A handheld meter has three keys, worked by a gloved thumb; the middle one is held down throughout a measurement. Design the piece that forms the keys and returns them.

- Datum: the board's front face, z = 0, under the middle key's centre; mm.
- Openings in the case: ellipses of 10.9 x 17.7 at (0, 0), upright, and 12.5 x 8.5 at (±13.5, 8.5), leaning 40° with their outer ends up.
- The case's outer face is about 8.4 above the board at the middle key and 9 at the others. A pressed key must stay above it.
- Eight posts of the case, 2 across, end at z = 0.85: (0, -11.4), (0, 11.6), (±8, 0), (±9, 13.8), (±20.2, 14).
- Each key closes a contact on the board under its centre with a carbon pill, 4 across and 0.5 thick.
- Stroke: 0.8 or more.
- Dust must not pass. 20,000 a year.

The keys need a spring, a guide and a dust barrier, and one silicone moulding can give all three, once a rib of the case presses on it round each key. It is compression moulded with the carbon pills laid in the tool.

Each key stands on a conical web that rises 1.3 mm and spreads 1.4 mm. The web is about 0.44 mm thick, so it buckles under the thumb and pushes the key back. The pill hangs 1 mm above the board on a short stub, which sets the stroke, and the board is the stop.

The mat is 1 mm thick and reaches under all eight posts. They squeeze it to 0.85 mm, so it stays put around each key. A groove 0.8 mm wide and 0.4 mm high joins the three chambers and opens at the mat's edges, so trapped air doesn't stiffen the stroke.

Dust falls through the gap round each key. As yet only the posts touch the mat, so it can cross the mat's edge into the case and follow the groove to the contacts. So the case's designer is asked for a rib round each key, 0.8 mm thick and 0.2 mm clear of the web's foot, that ends at z = 0.85 like the posts. Until the case has it, dust still passes, so it must be there before the keypad is made. The rib lands on the mat's 1 mm rim and squeezes it by 0.15 mm all the way round, which keeps the dust on top of the web. The groove's ends lie outside the ribs. Where a rib crosses the groove, 0.6 mm of mat still presses back, and about 0.25 mm of the groove's height stays open for the air.

The middle key is 4.1 mm from each outer one. Two webs take 2 x 1.4 mm of that and the clearances 2 x 0.2 mm, so there the two ribs merge into one, 0.9 mm thick.

The keys are 0.25 mm clear of their openings all round. Their tops slope by 7° with the face, and the middle of the large key is 10.3 mm above the board, 1.9 mm proud. Its rim is rounded by 0.8 mm.

The model, in FreeCAD:

```python
"""Keypad. Three keys, each on a conical web that returns it, over a vented chamber with the stub that carries its pill.

x and z start at the brief's datum, but y = 0 lies 86.6 below it: the middle key's centre is at (0, 86.6).
KEY_TOP and BOARD_Z are heights above the case's parting plane, which is 6.4 behind the board's front face.
"""

import FreeCAD as App
import Part
from FreeCAD import Vector

REACH = 24  # more than the keys' height and half the mat's width
KEYS = {"memory": (-13.5, 95.1, 6, 4, -40), "measure": (0, 86.6, 8.6, 5.2, 90), "mode": (13.5, 95.1, 6, 4, 40)}
KEY_R = 0.8
KEY_TOP = 16.7
KEY_SLOPE = 7
KEY_TRAVEL, PILL_D, PILL_T = 1, 4, 0.5
WEB_RISE, WEB_SPREAD, WEB_WIDTH = 1.3, 1.4, 0.65
MAT, MAT_BRIDGE, MAT_Y, VENT = 1, (23, 20), 92.3, (0.8, 0.4)
MAT_POSTS = [(0, 75.2), (0, 98.2), *((way * x, y) for x, y in ((8, 86.6), (9, 100.4), (20.2, 100.6)) for way in (-1, 1))]
POST_D = 2
BOARD_Z = 6.4


def key_outline(key, z, grow=0):
    x, y, long, short, lean = key
    centre = Vector(x, y, z)
    ellipse = Part.Ellipse(centre, long + grow, short + grow).toShape()
    return Part.Wire(ellipse.rotated(centre, Vector(0, 0, 1), lean))


def key_prism(key, z, height, grow=0):
    return Part.Face(key_outline(key, z, grow)).extrude(Vector(0, 0, height))


def key_web(key, inset=0):
    foot = key_outline(key, MAT, WEB_SPREAD - inset)
    head = key_outline(key, MAT + WEB_RISE, -inset)
    return Part.makeLoft([foot, head], True)


root, stub = MAT + WEB_RISE, KEY_TRAVEL + PILL_T
slope_origin = Vector(0, KEYS["measure"][1], KEY_TOP - BOARD_Z)
above_keys = Part.makeBox(
    2 * REACH, 2 * REACH, REACH, slope_origin - Vector(REACH, REACH, 0)
).rotated(slope_origin, Vector(1, 0, 0), KEY_SLOPE)

length, width = MAT_BRIDGE
keypad = Part.makeBox(length, width, MAT, Vector(-length / 2, MAT_Y - width / 2, 0))
keypad = keypad.makeFillet(2, [e for e in keypad.Edges if e.BoundBox.ZLength > MAT / 2])
for key in KEYS.values():
    # the rim outside the web's foot, on which a rib of the case must press to keep dust out
    keypad = keypad.fuse(key_prism(key, 0, MAT, WEB_SPREAD + MAT))
for x, y in MAT_POSTS:
    keypad = keypad.fuse(Part.makeCylinder(POST_D / 2 + 0.5, MAT, Vector(x, y, 0)))
keypad = keypad.removeSplitter()

for key in KEYS.values():
    keypad = (
        keypad.fuse(key_web(key))
        .cut(key_web(key, WEB_WIDTH))
        .cut(key_prism(key, 0, MAT, WEB_SPREAD - WEB_WIDTH))
    )
keypad = keypad.cut(Part.makeBox(2 * REACH, *VENT, Vector(-REACH, MAT_Y - VENT[0] / 2, 0)))

for key in KEYS.values():
    body = key_prism(key, root, REACH).cut(above_keys)
    top = max(body.Faces, key=lambda face: face.CenterOfMass.z)
    keypad = keypad.fuse(body.makeFillet(KEY_R, top.Edges))
for x, y, *_ in KEYS.values():
    keypad = keypad.fuse(Part.makeCylinder(PILL_D / 2 + 0.5, root - stub, Vector(x, y, stub)))

result = keypad.removeSplitter()
Part.show(result)
```
